Job: hold the fixed bearings of a ball screw and centre an actuator's barrel on them. Datum: rear face of the 12 mm motor plate; forward is positive.

- Plate: 63 mm bore, four 9 mm holes on a 56.5 mm square.
- Barrel against the plate's front: 63 mm bore, M8 threads on the same square. An O-ring 63 × 3.5 sits in its 69 mm rear counterbore and seals on this part.
- Bearings: two 7302, 15 × 42 × 13 mm, back to back, from +3 to +29 mm, fitted from behind.
- A ring threaded M45 × 1.5 holds them, from −7 to +3 mm.
- Screw: 25 mm, from +29 mm forward.
- A rubber buffer stops on this part's front face at +33 mm.
- A pulley turns 8.5 mm behind the datum.
- Thrust 8 kN both ways, and 8 kN from the buffer.
- 300 a year.

One body does both jobs, so screw and barrel share an axis without adjustment. I turn the outside, then bore seat and thread true to it in soft jaws; the flange is squared and drilled last. 6061 carries the load easily.

The body is 62.96 mm for the 63 mm bores of plate and barrel. Pull goes into the front shoulder: a 4 mm wall sheared round 42 mm has 528 mm², so 15 MPa. A 27 mm hole lets the 25 mm screw through, with a 35 mm recess, 1 mm deep, on the bearing's side.

Push goes through the ring's thread into the flange and its four screws. The flange is 80 mm square and 7 mm thick, which leaves 1.5 mm to the pulley. No screw head fits in that, so the holes are countersunk for flush M8 screws. A 3 mm relief at the end of the thread gives the tool room to run out.

The model, in CadQuery:

```python
"""Bearing block. Goes through the motor plate from behind, and centres the barrel.

z points forward, and z = 0 is the plate's front face, 12 mm ahead of the brief's datum.
"""

import cadquery as cq

EDGE = 0.5
CLEAR = {3: 3.4, 4: 4.5, 5: 5.5, 6: 6.6, 8: 9}
SUNK_HEAD = 17.92
RELIEF = 3
PLATE_T = 12
BORE, BARREL_SCREWS = 63, 56.5
BEARING_D = 42
BEARING_W = 13
BEARING_SHOULDER = 35
RETAINER_THREAD = 45
RETAINER_L = 10
BLOCK_W, BLOCK_T, BLOCK_D, BLOCK_WALL, BLOCK_HOLE = 80, 7, BORE - 0.04, 4, 27  # the barrel screws clamp flange, plate and barrel face to face
BLOCK_X, BLOCK_R = -PLATE_T - BLOCK_T, (BLOCK_W - BARREL_SCREWS) / 2
BEARING_X = BLOCK_X + RETAINER_L
SHOULDER_X = BEARING_X + 2 * BEARING_W
BLOCK_FACE = SHOULDER_X + BLOCK_WALL
BLOCK_INSIDE = [
    (0, BLOCK_X),
    (RETAINER_THREAD / 2 + 0.3, BLOCK_X),
    (RETAINER_THREAD / 2, BLOCK_X + 0.3),
    (RETAINER_THREAD / 2, BEARING_X + 1 - RELIEF),
    ((RETAINER_THREAD + 0.5) / 2, BEARING_X + 1 - RELIEF),
    ((RETAINER_THREAD + 0.5) / 2, BEARING_X + 1),
    (BEARING_D / 2 + EDGE, BEARING_X + 1),
    (BEARING_D / 2, BEARING_X + 1 + EDGE),
    (BEARING_D / 2, SHOULDER_X),
    (BEARING_SHOULDER / 2, SHOULDER_X),
    (BEARING_SHOULDER / 2, SHOULDER_X + 1),
    (BLOCK_HOLE / 2, SHOULDER_X + 1),
    (BLOCK_HOLE / 2, BLOCK_FACE),
    (0, BLOCK_FACE),
]

flange = (
    cq.Workplane("XY", origin=(0, 0, BLOCK_X))
    .rect(BLOCK_W, BLOCK_W)
    .extrude(BLOCK_T)
    .edges("|Z")
    .fillet(BLOCK_R)
    .faces("<Z")
    .chamfer(EDGE)
)

spigot = (
    cq.Workplane("XY", origin=(0, 0, -PLATE_T))
    .circle(BLOCK_D / 2)
    .extrude(BLOCK_FACE + PLATE_T)
    .faces(">Z")
    .chamfer(1)
)

# The room of the stepped bore, with the chamfers at its mouths.
bore = cq.Workplane("XZ").polyline(BLOCK_INSIDE).close().revolve(360, (0, 0), (0, 1))

block = (
    flange.union(spigot)
    .cut(bore)
    .faces("<Z")
    .workplane(origin=(0, 0, BLOCK_X))
    .rect(BARREL_SCREWS, BARREL_SCREWS, forConstruction=True)
    .vertices()
    .cskHole(CLEAR[8], SUNK_HEAD, 90, depth=BLOCK_T)
)

result = block
```
